The hollow motor shaft of a robot joint: 100 a year, 3000 rpm, 4.7 Nm at peak. Magnetic encoders read at its rear end, close to the motor's magnets. From the front face it carries:

| Piece | Bore, mm | From–to, mm |
|---|---|---|
| Gear hub, bonded, flat 18.2 from the axis | 38 | 0–14 |
| Hard seal sleeve, pressed | 40 | 14–21 |
| Ball bearing, inner ring 43.8 outside | 40 | 21–28 |
| Motor rotor, bonded | 43 | 32–54 |
| Ball bearing | 40 | 58–65 |
| Brake disc, floating, same flat | 38 | 68–72 |
| Encoder ring, pressed | 37 | 80–82 |

Inside, a 20 mm cable tube turns slowly on two bearings, 27 mm outside and 4 mm wide, one flush with each end of the shaft. The front bearing and the rotor each need a shoulder.

Magnetic steel would lead the motor's field to the encoders, so I turn the shaft from hollow bar in stainless 303. Strength doesn't decide: 4.7 Nm gives less than 1 MPa of shear at the front end.

The largest diameter is a 46 mm collar between the front bearing and the rotor. From there the shaft steps down both ways, so every piece slides on from its own end. The collar stops the rotor. Toward the bearing it drops to 43 mm for the last millimetre, because the inner ring is only 43.8 mm outside, and a larger shoulder would reach past it to the bearing's seal.

Bearing seats are 40.01 mm, for a light press. The rotor's seat is 42.95 mm, which leaves a glue line, and the gear's is 37.98 mm, so the hub slides on without squeezing the small bearing beneath it. A flat is milled on each end.

The bore is 27 mm for 4 mm at each end and 25 mm between. That gives both small bearings a shoulder and the cable tube 2.5 mm of air.

CAD program (FreeCAD, mm):

```python
"""Motor shaft 32. Its front face lies at z = 36, and z runs to the rear. From the front: wave generator, seal sleeve and bearing, collar, rotor, bearing, brake hub, encoder ring. A flat at each end drives its hub."""

import FreeCAD as App
import Part
from FreeCAD import Vector

BOND = 0.05
PRESS, SEAT = 0.02, 0.01  # grip on the diameter: a press fit, a ball bearing's ring
SNUG = 0.02  # play on the diameter: a locating dowel, a floating bearing ring, a bonded hub


class Module:
    """Sizes of a joint module; z runs inward from its output face"""

    def __init__(self, spline_width, floor_z, stator_length, shaft, tube_bearing):
        self.shaft = shaft
        self.tube_bearing = tube_bearing
        self.floor_z = floor_z
        self.bearing_z = floor_z + 7
        self.stator_z = floor_z + 16
        self.end_z = self.stator_z + stator_length + 5
        self.brake_z = self.end_z + 6
        self.shield_z = self.brake_z + 12
        self.nose_z = floor_z - spline_width
        self.flat = shaft / 2 - 1.8


SIZE_32 = Module(spline_width=14, floor_z=50, stator_length=26, shaft=40, tube_bearing=27)


def turned(*corners):
    """A profile of (diameter, z), revolved; a third number chamfers that corner."""
    tips = [Vector(corner[0] / 2, 0, corner[1]) for corner in corners]
    points = []
    for k, corner in enumerate(corners):
        tip = tips[k]
        if len(corner) > 2:
            for neighbour in (tips[k - 1], tips[(k + 1) % len(tips)]):
                points.append(tip + (neighbour - tip).normalize() * corner[2])
        else:
            points.append(tip)
    face = Part.Face(Part.makePolygon(points + [points[0]]))
    return face.revolve(Vector(0, 0, 0), Vector(0, 0, 1), 360)


s = SIZE_32

d, seat, end, c = s.shaft, s.tube_bearing - SEAT, s.shield_z + 3, 0.3
shaft = turned(
    (seat, s.nose_z, c), (d - 2 - SNUG, s.nose_z, c), (d - 2 - SNUG, s.floor_z), (d + SEAT, s.floor_z, c), (d + SEAT, s.bearing_z + 7),
    (d + 3, s.bearing_z + 7), (d + 3, s.bearing_z + 8), (d + 6, s.bearing_z + 8), (d + 6, s.stator_z + 2), (d + 3 - BOND, s.stator_z + 2), (d + 3 - BOND, s.end_z - 3, c),
    (d + SEAT, s.end_z - 3), (d + SEAT, s.brake_z + 1, c), (d - 2 - BOND, s.brake_z + 1), (d - 2 - BOND, s.shield_z + 1, 0.2), (d - 3 + PRESS, s.shield_z + 1),
    (d - 3 + PRESS, end, c), (seat, end, c), (seat, end - 4), (s.tube_bearing - 2, end - 4), (s.tube_bearing - 2, s.nose_z + 4), (seat, s.nose_z + 4))
for low, high in ((s.nose_z, s.floor_z), (s.brake_z + 1, end)):
    shaft = shaft.cut(Part.makeBox(d - s.flat, d, high - low, Vector(s.flat, -d / 2, low)))

result = shaft.removeSplitter()
Part.show(result)
```
